A robot arm's cables rise through the hollow centre of its base joint, which turns 165° each way. Just above the joint the bundle has to be held, so that its twist never reaches the plugs.

Measured from the joint's vertical axis and the top of a mounting pad:
- The pad is 22 mm wide and has two M5 threads, 41 and 55 mm from the axis on one radial line.
- The bundle is 20 mm thick. Hold it 106 mm above the pad, on that same line and about 12 mm from the axis.
- It sits in a bought loop clamp. The clamp's foot lies flat, 12.3 mm from the bundle's centre, and its M5 screw is 18 mm to the side.
- Seen from the axis, a tall motor stands 23.5 mm to the left of that line, so the clamp's screw goes to the right.
- Allow for a fitter's tug of 20 N.
- The clamp's screw must go in from the front alone, with no nut to hold behind.
- Indoors, inside a closed housing. 300 a year.

The clamp needs an upright face above a level pad, so one strip of 3 mm S235 is laser-cut and bent once, with a 3 mm inside radius. No tooling is needed for 300 a year.

The foot is 24 mm wide with two 5.5 mm holes, 11 and 25 mm behind the bend. The upright is 116 mm high. Its top widens to one side, because the clamp's screw lies 18 mm off the bundle. That keeps the bundle on the bracket's centre line and leaves 8 mm from the hole's centre to the edge.

The screw hole is tapped M5 straight through the sheet, nearly four turns, so no nut is needed.

A 20 N tug at 106 mm gives 2.1 N m. At the foot's first hole 18.5 × 3 mm remains, a section modulus of 27.8 mm³, so the stress is 76 MPa against a yield of 235. Zinc plating keeps off rust, and the thread is masked from it.

The part in CadQuery (millimetres):

```python
"""Turret bracket. The pad's top is z = 0, and the joint's axis stands at x = 30, y = 0."""

import math
import cadquery as cq

CLEAR = {3: 3.4, 4: 4.5, 5: 5.5, 6: 6.6, 8: 9, 10: 11, 16: 18}  # ISO 273 medium, but for M16, which has 17.5 there
BRACKET_T = 3  # the cable brackets' sheet, and the inside radius of their bends
BASE_CLIP = 20
BRACKET_H = 106
BRACKET_SCREWS = (11, 25)

CLIP_OFFSET = BASE_CLIP / 2 + 8
TURRET_CLIP_AT = (2 * BRACKET_T, CLIP_OFFSET, BRACKET_H)

foot, top, wide = -BRACKET_SCREWS[1] - 8, BRACKET_H + 10, CLIP_OFFSET + 8
bend = 2 * BRACKET_T  # the bend's outside radius
slant = math.sqrt(0.5)

# The foot and the bend
base = (
    cq.Workplane("XZ")
    .moveTo(foot, 0)
    .lineTo(0, 0)
    .threePointArc((bend * slant, bend - bend * slant), (bend, bend))
    .lineTo(BRACKET_T, bend)
    .threePointArc((BRACKET_T * slant, bend - BRACKET_T * slant), (0, BRACKET_T))
    .lineTo(foot, BRACKET_T)
    .close()
    .extrude(12, both=True)
    .edges("|Z and <X")
    .fillet(5)
)
screw_holes = (
    cq.Workplane("XY")
    .pushPoints([(-a, 0) for a in BRACKET_SCREWS])
    .circle(CLEAR[5] / 2)
    .extrude(BRACKET_T)
)

# The upright leg, which widens towards the clip
leg = (
    cq.Workplane("YZ", origin=(BRACKET_T, 0, 0))
    .polyline([(-12, bend), (12, bend), (12, top - 40), (wide, top - 22), (wide, top), (-12, top)])
    .close()
    .extrude(BRACKET_T)
    .edges("|X and (not <Z)")
    .fillet(5)
)
clip_hole = (
    cq.Workplane("YZ", origin=TURRET_CLIP_AT)
    .circle(5 / 2)
    .extrude(-BRACKET_T)
)

result = base.union(leg).cut(screw_holes).cut(clip_hole)
```
